A round robot shows its working state by a ring of green light at the top of its drum, which must be seen from all sides, and this part covers the lamps and spreads their light. Taking the upper face of the flat ring plate on which it stands as datum, the drum's inner wall has a radius of 197 mm and ends 13 mm up, and the lid inside has a radius of 189 mm. The light strip is stuck to the drum's wall from 0.5 to 8.5 mm up, with 36 lamps, 34 mm apart, that reach inward to a radius of 195.2 mm. It is used indoors, carries no load, and ten are needed a year.

The part must hide single lamps, pass their light and close the gap between drum and lid. Translucent green acrylic sheet passes the light, but it can't hide lamps that are 34 mm apart: their middles lie only 10.5 mm below the ring's top face and 8.5 mm below the drum's edge, so 36 bright spots would show. Such spots merge only when the lamps are about as close together as they lie deep, so I ask the light strip's designer for one of the same size and power with 120 lamps to the metre, which puts them 8.3 mm apart. Such a strip is cut in steps of 25 mm, and 49 steps leave 13 mm of the drum's wall free for the lead. The end lamps are 21 mm apart there, so one dimmer place stays in the ring. At ten a year I cut the ring from sheet and rout it, since a mould would never pay.

The ring runs from 190 mm radius, 1 mm clear of the lid, to 196.9 mm, which leaves 0.1 mm for glue at the drum. It is 15 mm high, so it stands 2 mm above the drum's edge and glows to the side as well as upward.

A rebate from below, 9 mm high and outside a radius of 194 mm, makes room for the light strip. It clears the strip's top by 0.5 mm and the lamps by 1.2 mm. What remains is an L section: a 4 mm foot that stands on the plate, and a 6 mm thick top over the lamps. For the rebate the ring is taped down on its top face, so both cuts need only flat work.

The model, in OpenSCAD:

```openscad
// Diffuser.

$fn = 360;

GLUE_GAP = 0.1;
DRUM_R = 200;
DRUM_T = 3;
DRUM_IN = DRUM_R - DRUM_T;
DIFFUSER_IN = 190;
DIFFUSER_T = 15;
DIFFUSER_FOOT = 194;  // it stands on the ring carrier, and the light strip lies in its rebate
DIFFUSER_REBATE = 9;
eps = 0.01;

module ring(outer, inner, height) {
    linear_extrude(height)
        difference() {
            circle(outer);
            circle(inner);
        }
}

module diffuser() {
    difference() {
        ring(DRUM_IN - GLUE_GAP, DIFFUSER_IN, DIFFUSER_T);
        translate([0, 0, -eps])
            ring(DRUM_IN, DIFFUSER_FOOT, DIFFUSER_REBATE + eps);
    }
}

diffuser();
```
